A worm shaft in an aluminium gear housing needs its end closed on the side where it can be cranked by hand. Measured from the shaft's axis, the wall has four M6 threads at (±30, ±17) mm. The bearing's outer ring, 42 mm in diameter, lies flush with the wall, and your piece must hold it in. The 20 mm shaft comes through and ends in a hexagon, over which a bought rubber cap is pushed; the cap needs a 30 mm hole.

At the motor's peak the worm pushes the bearing outward with 5.3 kN. A joint in the housing lies 26 mm above the axis, so stay below it. The site is wet and hot; the yearly need is 80.

The cap fixes the 30 mm hole, which leaves 6 mm of plate all round on the 42 mm bearing ring. The outline is 76 × 50 mm: 8 mm beyond the screws each way, and 1 mm short of the housing's joint.

Thrust sets the thickness. Taken as a strip clamped at its two pairs of screws, the plate has its worst moment there, about 34 N m. Two 6.6 mm holes leave 36.8 mm of width, and 6 mm of thickness then gives 153 MPa. 6061-T6 yields at about 275. This counts on tight screws, each of which carries 1.3 kN.

Aluminium matches the housing, so wet joints don't corrode as they would under steel. A laser cuts outline and holes in one go, and nothing needs machining. The corners have a 6 mm radius.

The model, in FreeCAD:

```python
"""Worm cover."""

import FreeCAD as App
import Part
from FreeCAD import Vector

WORM_COVER_T = 6
WORM_SCREWS = [(a * 30, b * 17) for a in (-1, 1) for b in (-1, 1)]


def block(x0, x1, y0, y1, z0, z1, radius=0):
    """A block between its faces, with round upright corners."""
    box = Part.makeBox(x1 - x0, y1 - y0, z1 - z0, Vector(x0, y0, z0))
    if not radius:
        return box
    upright = [e for e in box.Edges if e.BoundBox.ZLength > (z1 - z0) / 2]
    return box.makeFillet(radius, upright)


cover = block(-38, 38, -25, 25, 0, WORM_COVER_T, 6)
holes = [Part.makeCylinder(30 / 2, WORM_COVER_T + 2, Vector(0, 0, -1))]
for x, y in WORM_SCREWS:
    holes.append(Part.makeCylinder(6.6 / 2, WORM_COVER_T + 2, Vector(x, y, -1)))

result = cover.cut(holes)
Part.show(result)
```
